This part joins a robot's camera column to its frame. The column's axis is the datum, with x to the right and y forward.

- Column: aluminium tube, 180 mm square, 3 mm wall, standing square on the part.
- Frame: M8 threads, 8 mm deep, at x ±104 and y ±45 mm, under a 2 mm deck sheet.
- Leads come up through a 50 mm hole in the deck, on the column's axis, and need a free way into the tube.
- Column and camera head must lift off as one, undone from outside.
- A push at the head brings 68 N m, or 375 N of pull on one bolt.
- A beacon, 90 mm across, stands on the deck at (-145, -125) mm.
- Outdoors; 100 robots a year, one column each.

Undoing it from outside means that the plate must reach past the tube to the bolts. It is 236 × 192 mm, cut from 6061-T6, which welds to the column. The bolts lie 14 mm outside the tube's face, so a 13 mm screw head clears it by 7.5 mm.

That overhang bends the plate: 375 N × 14 mm = 5.3 N m. Taken over only 40 mm of width, 6 mm of thickness gives 22 MPa. An M8 × 16 bolt then also fills the 8 mm thread exactly.

The corners have 20 mm radii because of the beacon. A square corner would end 40 mm from its centre and run into its 45 mm radius; the round one clears it by about 3 mm. A 144 mm square opening gives the leads room and still leaves an 18 mm ledge inside the tube's outer face. All of it is one flat laser cut.

CAD program (build123d, mm):

```python
"""Column foot."""

from functools import cache
from build123d import *

COLUMN_BOLT_X = 104
COLUMN_BOLTS = [(x, y) for x in (-COLUMN_BOLT_X, COLUMN_BOLT_X) for y in (-45, 45)]
COLUMN = 180
COLUMN_FOOT_T = 6
Z = Vector(0, 0, 1)
CUT = Mode.SUBTRACT
CLEAR = {3: 3.4, 4: 4.5, 5: 5.5, 6: 6.6, 8: 9, 10: 11}


def rods(d, starts, way, length, mode=Mode.ADD):
    with Locations(*[Plane(start, z_dir=way) for start in starts]):
        Cylinder(d / 2, length, align=(Align.CENTER, Align.CENTER, Align.MIN), mode=mode)


def holes(d, starts, way, depth):
    rods(d, starts, way, depth, CUT)


def on_z(points, z):
    return [(x, y, z) for x, y in points]


def pad(plane, size, depth, radius=0, at=((0, 0),), mode=Mode.ADD):
    """Rectangles with round corners; a radius of half the width gives slots."""
    with BuildSketch() as outline:
        with Locations(*at):
            if 2 * radius >= min(size):
                SlotOverall(max(size), min(size), rotation=0 if size[0] > size[1] else 90)
            elif radius:
                RectangleRounded(*size, radius)
            else:
                Rectangle(*size)
    extrude(plane * outline.sketch, depth, dir=plane.z_dir, mode=mode)


@cache
def make_column_foot():
    """Its bolts lie outside the tube, so that column and head come off as one"""
    with BuildPart() as foot:
        pad(Plane.XY, (2 * COLUMN_BOLT_X + 28, COLUMN + 12), COLUMN_FOOT_T, 20)
        pad(Plane.XY, (COLUMN - 36,) * 2, COLUMN_FOOT_T, 20, mode=CUT)
        holes(CLEAR[8], on_z(COLUMN_BOLTS, 0), Z, COLUMN_FOOT_T)
    return foot.part


result = make_column_foot()
```
